An 82 kg battery is pushed into the sweeper's cab from the front and rests on two runners. Design the runner; one serves both sides.

The datum is the middle of its underside, on a 2 mm steel floor. The battery's steel foot is 4 mm thick and 440 mm long, and is held to each runner by M8 × 14 screws from above, 208 mm ahead of and behind the datum. M6 × 12 screws come up through the floor at 165 mm ahead and behind. Under the floor a frame rail begins 15 mm to the outer side of the datum, and at the rear a strap's foot lies 16 mm to the inner side.

Jolts reach 3 g, up or down. Damp air and some road dust get in. 200 a year.

The battery has to slide over it and screws have to hold in it, so I use a solid bar: aluminium 6061-T6, 25 × 12 mm, sawn to 444 mm. It needs no paint that the battery would scrape off.

Each M8 screw passes the 4 mm foot and reaches 10 mm into the bar. Each M6 passes the 2 mm floor and also reaches 10 mm. A thickness of 12 mm holds both.

In a 3 g jolt upward the battery pulls with 2.4 kN, about 600 N on each of the four M8 screws, which 10 mm of thread in this alloy carries easily.

The 25 mm width stays clear of the strap by 3.5 mm. The floor screws lie on the bar's centre line, so their heads pass beside the rail. The bar is 2 mm longer than the foot at each end.

The model, in build123d:

```python
"""Battery slide."""

from build123d import *

BATTERY = (450, 390, 280)
SLIDE_X = 165
SLIDE_T = 12
SLIDE_PITCH = 330
CUT = Mode.SUBTRACT
ALONG = {"X": Plane.YZ, "Y": Plane.ZX, "Z": Plane.XY}


def rod(d, start, end, at=((0, 0),), axis="Z", mode=Mode.ADD):
    """Round bosses along an axis; at holds the other two coordinates, in the order x, y, z."""
    plane = ALONG[axis]
    spots = [(b, a) if axis == "Y" else (a, b) for a, b in at]
    add([Solid.make_cylinder(d / 2, end - start, Plane(plane.from_local_coords((a, b, start)), plane.x_dir, plane.z_dir)) for a, b in spots], mode=mode)


def holes(d, at=((0, 0),), axis="Z", start=-2500, end=2500):
    rod(d, start, end, at, axis, CUT)


def block(x0, x1, y0, y1, z0, z1, r=0, axis=Axis.Z, mode=Mode.ADD):
    solid = Solid.make_box(x1 - x0, y1 - y0, z1 - z0, Plane((x0, y0, z0)))
    add(solid.fillet(r, solid.edges().filter_by(axis)) if r else solid, mode=mode)


def grid(w, h, at=(0, 0)):
    return sorted({(at[0] + i * w / 2, at[1] + j * h / 2) for i in (-1, 1) for j in (-1, 1)})


BATTERY_SCREWS = (2 * SLIDE_X, BATTERY[1] + 26)

with BuildPart() as p:
    block(-12.5, 12.5, -222, 222, 0, SLIDE_T)
    holes(8, grid(0, BATTERY_SCREWS[1]))
    holes(6, grid(0, SLIDE_PITCH))

result = p.part
```
